Keep splashes of disinfectant away from a control board, in 100 units built a year. The board sits under a sheet-metal case on a flat plate, and this part seals the joint between them.
- Case: 108 mm wide and 136 high outside. Its 1.5 mm thick rim stands 1.4 mm off the plate.
- Four hexagonal spacers, 7 mm across flats, stand on the plate 47 mm either side of the middle, at 11 and 125 mm above the lower edge.
- A sealed connector 36 mm wide stands on the plate in the middle of the top edge and interrupts the joint there. The case has a notch 38 mm wide for it; a separate foam seal on the case's top, squeezed by the battery pack above, closes the gap round the connector.
- The board's own spacers, 5.5 mm across flats, stand 36 mm either side of the middle, at 20 and 110 mm.
- The case comes off for service, and the seal should stay behind.

The rim's standoff sets the thickness: 2 mm closed-cell foam squeezed to 1.4 is pressed by 30 percent. A self-adhesive back keeps it on the plate when the case comes off. At this volume laser cutting needs no tool.

The frame follows the case's outline. Top and bottom are 6 mm wide. The sides are 13 mm, because they must surround the spacers. The 9 mm holes clear the hexagons' corners and leave 2.5 mm of foam outside them, so the 1.5 mm rim rests on foam all the way past each hole. The opening is 82 mm wide, which clears the board's spacers.

At the top the frame is cut through over 36 mm, and its two ends butt against the connector's sides.

The part in CadQuery (millimetres):

```python
"""Case gasket. Lies under the control case's rim, and ends against the connector"""

import cadquery as cq

SIDES = (-1, 1)
CASE_W = 108
CONTROL_Z = (490, 626)
CASE_SCREW_X = 47
CONTROL_ROWS = (501, 615)
CONTROL_SCREWS = [(s * CASE_SCREW_X, z) for z in CONTROL_ROWS for s in SIDES]
PLUG_W = 36
GASKET_T = 2
GASKET_W = (13, 6)


base, height = CONTROL_Z[0], CONTROL_Z[1] - CONTROL_Z[0]

opening = (
    cq.Workplane("XY", origin=(0, height / 2, 0))
    .rect(CASE_W - 2 * GASKET_W[0], height - 2 * GASKET_W[1])
    .extrude(GASKET_T)
    .edges("|Z")
    .fillet(2)
)
plug = cq.Workplane("XY", origin=(0, height / 2, 0)).box(
    PLUG_W, height / 2, GASKET_T, centered=(True, False, False)
)
screws = (
    cq.Workplane("XY")
    .pushPoints([(x, z - base) for x, z in CONTROL_SCREWS])
    .circle(9 / 2)
    .extrude(GASKET_T)
)

result = (
    cq.Workplane("XY", origin=(0, height / 2, 0))
    .rect(CASE_W, height)
    .extrude(GASKET_T)
    .edges("|Z")
    .fillet(1)
    .cut(opening)
    .cut(plug)
    .cut(screws)
)
```
